The lower housing of a handlebar gear shifter goes on from below, over a finished mechanism whose thumb lever already sticks out sideways at z = −20, and must come off again without freeing it. From the main post, with z = 0 at the deck's underside and the cable leaving along −x, it is held at (5, 17, −14.5) and (−14.6, −23.9, −8.5), clears a 22.2 mm bar running 41 mm behind the post at z = 6, turned 10° from x, and carries a scale at z = 19.3 on 1.9 mm pegs at (−10, −39.3) and (2.5, −36). A 6 mm adjuster stem leaves along y = −9, z = −7.6, where a knob pressed on with 5 to 14 N must click four times a turn at x = −34.6, and a round cover, 39.6 mm across, closes the underside at (−4.3, −3.3, −17.8), held by the rear fixing's screw and by an M2.5 thread-forming screw into the housing at (−27.2, −2.4). A top cover with 1.4 mm walls meets the housing at z = 0 and fits round the floor under the scale; 500,000 a year, in rain and grit.

The housing carries no shifting load, so ABS moulded with 1.4 mm walls and 1° of draft is enough, and it does not rust.

Going on over the lever decides the shape. The floor has a round opening and one side has a gap, 24 mm wide at the wall, through which the thumb lever passes; a separate panel, put in place before the case, closes it.

The rear wall arches over the bar at 11.8 mm radius, 0.7 mm clear of it. The arch's top is the floor under the display, with two bosses that take the scale's pegs.

A round nose, 13 mm across, faces the knob. It has a 6.6 mm hole for the stem and four notches, 0.5 mm deep with 45° sides, so the knob can ride out either way. One slide forms the nose. Towers inside reach up to the two fixing points, where screws pull the case home.

The model, in build123d:

```python
"""Case."""

from functools import cache
from math import acos, cos, radians, sin, tan
from build123d import *

def polar(r, angle, *corner):
    return (r * cos(radians(angle)), r * sin(radians(angle)), *corner)


def turned(points, angle, origin=(0, 0)):
    """Points of a frame that stands at origin, turned by angle."""
    c, s = polar(1, angle)
    return [(origin[0] + x * c - y * s, origin[1] + x * s + y * c, *corner) for x, y, *corner in points]


WIND_R = 9
CABLE_Z = -7.6
RETAINER_Z = -14.5
FRONT_SCREW = (5, 17)
BAR_ANGLE = 10
BAR_Y = -41
BAR_Z = 6
REAR_SCREW = (-14.6, -23.9)
NOSE_SCREW = (-27.2, -2.4)
CASE_BOSS_Z = -8.5
WALL = 1.4
DRAFT = 1
SHELL_DRAFT = 0.8
FRONT = [(16.3, 23.4, 18), (-5.1, 23.4, 18), (-32.8, -2.6, 2), (-32.8, -16.5, 2), (-21.7, -19.3, 3.5), (-23.4, -32, 15), (-18.6, -46.2, 2), (-7, -48, 70), (13.1, -45.6, 2), (13.1, -36, 40)]
COVER = [*FRONT, (9.9, -19, 30), (10.6, -3.9, 12), (22.6, 4.6, 1.5)]
CASE = [*FRONT, (10, -20, 0), (23.2, -15.5, 4), (23.2, 1.4, 10)]
CASE_Z = -17.8
ARCH_R = 11.8
NOSE_X = -34.6
NOSE_D = 13
DISH_AT = (-4.3, -3.3)
DISH_R = 19.8
DISH_WALL = 1.1
GAP = [(5, -11.6, 1), (18, -11.6, 0.5), (18, -14, 0.8), (30, -14, 1), (30, 10, 1), (17, 10, 0.8), (17, 8.4, 0.5), (5, 8.4, 1)]  # lets the case pass the thumb lever
SCALE_Z = BAR_Z + ARCH_R + WALL + 0.1
SCALE_PEGS = [(-10, -39.3), (2.5, -36)]
SCALE_PEG_D = 2
NECK_D = 9.4
NIB, CLICKS = 0.5, 4  # ribs on the knob's end drop into notches in the nose
STEM_D = 6


class Outline(BaseSketchObject):
    """A polygon of (x, y, corner radius), with its sides set in by inset."""

    def __init__(self, corners, inset=0, mode=Mode.ADD):
        points = [Vector(c[:2]) for c in corners]
        way = 1 if sum(a.cross(b).Z for a, b in zip(points, points[1:] + points)) > 0 else -1
        bends = []
        for before, at, after, (*_, r) in zip(points[-1:] + points, points, points[1:] + points, corners):
            u, v = (before - at).normalized(), (after - at).normalized()
            half, inward, convex = acos(u.dot(v)) / 2, (u + v).normalized(), way if v.cross(u).Z > 0 else -way
            at += inward * (convex * inset / sin(half))
            r = max(r - convex * inset, min(r, 0.25))
            bends.append([at + u * (r / tan(half)), at + inward * (r / sin(half) - r), at + v * (r / tan(half))] if r else [at])
        arcs = [Edge.make_three_point_arc(*bend) for bend in bends if len(bend) > 1]
        sides = [Edge.make_line(a[-1], b[0]) for a, b in zip(bends, bends[1:] + bends)]
        super().__init__(Face(Wire(sides + arcs)), mode=mode)


def prism(corners, z0, z1, inset=0, draft=0):
    """An outline that narrows by draft from z0 to z1."""
    with BuildPart() as part:
        for z in (z0, z1) if draft else (z0,):
            with BuildSketch(Plane.XY.offset(z)):
                Outline(corners, inset + abs(z - z0) * tan(radians(draft)))
        loft(ruled=True) if draft else extrude(amount=z1 - z0)
    return part.part


def boss(at, d, z0, z1, draft=DRAFT):
    """A round boss, peg or core pin that narrows from z0 to z1."""
    return Pos(at) * lathe([(0, z0), (d / 2, z0), (d / 2 - abs(z1 - z0) * tan(radians(draft)), z1), (0, z1)])


def lathe(profile):
    """A round piece from its (radius, z) outline."""
    with BuildPart() as part:
        with BuildSketch(Plane.XZ):
            Polygon(*profile, align=None)
        revolve()
    return part.part


def wall_edges(part):
    """Where a shell's upright walls meet its top or bottom."""
    walls = part.faces().filter_by(lambda f: abs(f.normal_at().Z) < 0.05)
    return [e for e in walls.edges() if abs(e.center().Z) > 1 and abs((e % 0.5).Z) < 0.9]


@cache
def bar_room(grow=0):
    """The room that the pod leaves for the handlebar."""
    r = ARCH_R + grow
    with BuildPart() as part:
        with BuildSketch(Plane.YZ.rotated((0, 0, BAR_ANGLE))):
            Outline([(BAR_Y + r + 0.5, -24, 0), (BAR_Y + r - 0.2, BAR_Z + r, r), (-70, BAR_Z + r, 0), (-70, -24, 0)])
        extrude(amount=50, both=True)
    return part.part


@cache
def case_form(inset=0):
    with BuildPart() as part:
        add(prism(CASE, 0, CASE_Z - 1, inset, DRAFT))
        add(bar_room(inset), mode=Mode.SUBTRACT)
        with BuildSketch(Plane.XZ.rotated((0, 0, -45))):  # the underside rises to the nose and the rear
            Outline([(0, 1, 0), (0, CASE_Z + inset, 0), (30 - inset / 3, CASE_Z + inset, 14 - inset), (45, CASE_Z + 12 + 1.3 * inset, 0), (45, 1, 0)])
        revolve(mode=Mode.INTERSECT)
        if not inset:
            fillet(wall_edges(part), 1.5)
    return part.part


def gap(inset=0):
    return prism(GAP, CASE_Z - 1, 1, inset, -DRAFT)


def opening():
    return boss(DISH_AT, 2 * (DISH_R - DISH_WALL) - 1, CASE_Z, CASE_Z + WALL, 0)


def nibs(r0, r1):
    """The adjuster's click ribs and their notches, between two radii."""
    with BuildPart() as part:
        with BuildSketch(Plane.YZ.offset(r0)):
            Polygon((-NIB - 0.3, 0), (-0.3, -NIB), (0.3, -NIB), (NIB + 0.3, 0), align=None)
        extrude(amount=r1 - r0)
    return [part.part.rotate(Axis.Z, 360 * k / CLICKS) for k in range(CLICKS)]


nose = Pos(NOSE_X, -WIND_R, CABLE_Z) * Rot(0, -90, 0)
with BuildPart() as part:
    add(case_form())
    add(nose * boss((0, 0), NOSE_D, 0, -2.6, 0))
    fillet(part.faces().sort_by(Axis.X)[0].edges(), 0.8)
    add(case_form(WALL), mode=Mode.SUBTRACT)
    add((bar_room(WALL) - bar_room()) & prism(COVER, 0, 28, WALL + 0.2, SHELL_DRAFT))  # the pod's floor
    add([boss(at, 4.4, SCALE_Z - 4, SCALE_Z) - bar_room(WALL / 2) for at in SCALE_PEGS])
    add([boss(at, SCALE_PEG_D, 12, SCALE_Z, 0) for at in SCALE_PEGS], mode=Mode.SUBTRACT)
    add([opening(), gap()], mode=Mode.SUBTRACT)
    tower = turned([(-4.2, -4.2, 4), (4.2, -4.2, 4), (4.2, 8, 0), (-4.2, 8, 0)], 0, FRONT_SCREW)
    add([prism(tower, CASE_Z + WALL / 2, RETAINER_Z, draft=DRAFT) & case_form(WALL / 4), boss(REAR_SCREW, 6.2, CASE_Z, CASE_BOSS_Z), boss(NOSE_SCREW, 5.6, CASE_Z, CASE_Z + 5.2)])
    add([boss(FRONT_SCREW, 5.7, CASE_Z, RETAINER_Z - WALL), boss(FRONT_SCREW, 2.8, CASE_Z, 0, 0), boss(REAR_SCREW, 3, CASE_Z, 0, 0.6), boss(NOSE_SCREW, 2.1, CASE_Z, CASE_Z + 5.2, 0.5)], mode=Mode.SUBTRACT)
    add([nose * cut for cut in (boss((0, 0), STEM_D + 0.6, 0, -5, 0), *nibs(2, NECK_D / 2 + 0.4))], mode=Mode.SUBTRACT)

result = part.part
```
